Two casters carry the rear of a 50 t cart through a box beam that rocks on a central pivot. Design the beam's upright side plate; two stand 330 mm apart. Seen from the pivot's axis, a pivot tube of 160 mm diameter passes through the plate, a 20 mm top plate has its upper face at +222 mm, and a 20 mm sole has its lower face at +102 mm. Both plates run out to 830 mm on either side. The casters swivel 650 mm to either side and push up with 138 kN each, which acts 860 mm out when both trail outward. Their fork plates, whose tops lie at +83 mm, swing full circles of 365 mm radius round the swivels and must pass below. Sixty a year, for indoor use.

The moment is greatest at the pivot, 138 kN × 0.86 m = 119 kN m for the pair, just where the tube takes most of the plate away. Further out, the forks need the space underneath.

So the plate is shallow at the ends, 120 mm, and deepens to 332 mm in the middle, where 30 mm of steel remain under the tube. With S355, 25 mm thick, and both flat plates counted, the lower edge there bears about 220 MPa.

Haunches of 250 mm radius join the two depths. They clear the swinging fork plates by about 5 mm and avoid a sharp inner corner. The belly's corners have 100 mm radii.

Laser cutting makes all this in one pass. The hole is 162 mm, since a rolled tube is never quite round, and its centre sits 1 mm high so that the tube rests on the bottom, where the load presses.

The model, in FreeCAD:

```python
"""Beam web."""

import FreeCAD as App
import Part
from FreeCAD import Vector

FORK_T = 25
SWIVEL_Y = 650
TUBE_D = 160
BEAM_HALF = SWIVEL_Y + 180
BEAM_LOW = 102
BEAM_HIGH = 222
BELLY_R, HAUNCH_R = 100, 250  # of the beam's webs; the forks swing just under the haunches
TUBE_PLAY = 2


def upright_edges(shape):
    return [e for e in shape.Edges if abs(e.CenterOfMass.z - FORK_T / 2) < 0.001]


half = [(110, -110), (290, BEAM_LOW), (BEAM_HALF, BEAM_LOW), (BEAM_HALF, BEAM_HIGH)]
points = [Vector(x, y, 0) for x, y in half + [(-x, y) for x, y in half[::-1]]]
outline = Part.Face(Part.makePolygon(points + points[:1]))
web = outline.extrude(Vector(0, 0, FORK_T))

haunches = [e for e in upright_edges(web) if abs(e.CenterOfMass.x) < SWIVEL_Y and e.CenterOfMass.y > 0]
web = web.makeFillet(HAUNCH_R, haunches)
belly = [e for e in upright_edges(web) if abs(e.CenterOfMass.y - half[0][1]) < 0.001]
web = web.makeFillet(BELLY_R, belly)

web = web.cut(Part.makeCylinder((TUBE_D + TUBE_PLAY) / 2, FORK_T + 2, Vector(0, TUBE_PLAY / 2, -1)))

result = web
Part.show(result)
```
